- A fixed pointer beside a turning disc. It shows the operator which 5° step an instrument's arm stands at; a separate pin sets the exact angle.
- Two per instrument, 60 a year: one to the left of its disc, the other to the right of its own.
- Datum: the disc's axis, and the upright wall's front face.
- Disc: Ø120 rim from 3.3 to 16 mm in front of the wall, then a cone that narrows to Ø100 at 32 mm. The scale lines start at the cone's foot.
- Behind the disc, a fixed boss Ø122 stands 3 mm out of the wall, with a 3 mm fillet round its foot.
- Wall: 10 mm thick, with two Ø3.4 holes 68 mm from the axis, 5.5 mm above and below its level, open from behind.
- Load: a hand may press down on it with 130 N.
- Wiped with isopropanol.

The line has to sit right beside the disc's scale, or the reading shifts with the viewer's eye. One side of the block is therefore hollowed to 60.3 mm radius and follows the rim at a gap of 0.3 mm. The block is 18 mm high, which brings its face 2 mm past the cone's foot, where the scale begins.

Near the wall a second hollow, of 64.5 mm radius and 3.5 mm high, clears the boss and its fillet by 0.5 mm.

It is milled from 6061-T6 and black anodised. The line is engraved only after that, so it shows as bright metal on black. It is 0.8 mm wide; at 60 mm radius the 5° steps are 5.2 mm apart, so they can't be confused.

Two M3 threads in the back leave the front without screw heads to wipe round. A hand's 130 N at 18 mm gives 2.3 N m, or about 140 N in the upper screw. The block is symmetrical about its line, so the same piece, turned half round, serves the other disc.

CAD program (CadQuery, mm):

```python
"""Index block. Its hollow side, toward +x, follows the disc's rim.

z = 0 lies on the wall's front face, and z runs out from the wall; the disc's axis stands at x = 72, y = 0.
"""

import cadquery as cq

PITCH = {2: 0.4, 2.5: 0.45, 3: 0.5, 4: 0.7, 5: 0.8, 6: 1, 8: 1.25}
DRILL_POINT = 0.3  # height of a 118 degree point, times the diameter
CAST_R = 3
WALL_Y = 95
PIVOT_X = 135
BOSS_D, BOSS_Y = 122, 92
SIDES = (-1, 1)  # the two threads, on either side of the line
DISC_D = 120
DISC_GAP = 0.3
TICK_TOOL = 1
TICK_DEPTH = 0.2
TICK_SHORT = 4.5
INDEX_X, INDEX_Y, INDEX_H = 63, 77, 20
INDEX_SCREW_X, INDEX_PITCH = 67, 11

INDEX_TICK = (PIVOT_X - INDEX_X - DISC_D / 2, 0, WALL_Y - INDEX_Y + TICK_TOOL / 2 - TICK_DEPTH), TICK_SHORT
INDEX_THREADS = [(INDEX_SCREW_X - INDEX_X, side * INDEX_PITCH / 2, 0) for side in SIDES], 3, 8


def tap(m, depth):
    """Blind thread, upward from the origin; the core hole goes two pitches further."""
    core = m - PITCH[m]
    end = depth + 2 * PITCH[m]
    return (
        cq.Workplane("XZ")
        .polyline([
            (0, 0),
            (m / 2, 0),
            (m / 2, depth),
            (core / 2, depth),
            (core / 2, end),
            (0, end + DRILL_POINT * core),
        ])
        .close()
        .revolve(360, (0, 0, 0), (0, 1, 0))
    )


def tick(start, length):
    """A line toward -x as a ball-nosed engraver cuts it; start lies on the path of the ball's centre."""
    r = TICK_TOOL / 2
    return (
        cq.Workplane("XZ", origin=start)
        .moveTo(TICK_TOOL, 0)
        .lineTo(TICK_TOOL, r)
        .lineTo(-length, r)
        .tangentArcPoint((-length - r, 0), relative=False)
        .close()
        .revolve(360, (0, 0, 0), (1, 0, 0))
    )


reach, high = PIVOT_X - INDEX_X, WALL_Y - INDEX_Y
rim = cq.Workplane("XY", origin=(reach, 0, 0)).circle(DISC_D / 2 + DISC_GAP).extrude(high)
boss = (
    cq.Workplane("XY", origin=(reach, 0, 0))
    .circle(BOSS_D / 2 + CAST_R + 0.5)
    .extrude(WALL_Y - BOSS_Y + 0.5)
)
block = (
    cq.Workplane("XY")
    .box(INDEX_H, INDEX_H, high, centered=(False, True, False))
    .cut(rim)
    .cut(boss)
)

places, m, depth = INDEX_THREADS
for place in places:
    block = block.cut(tap(m, depth).translate(place))

result = block.cut(tick(*INDEX_TICK))
```
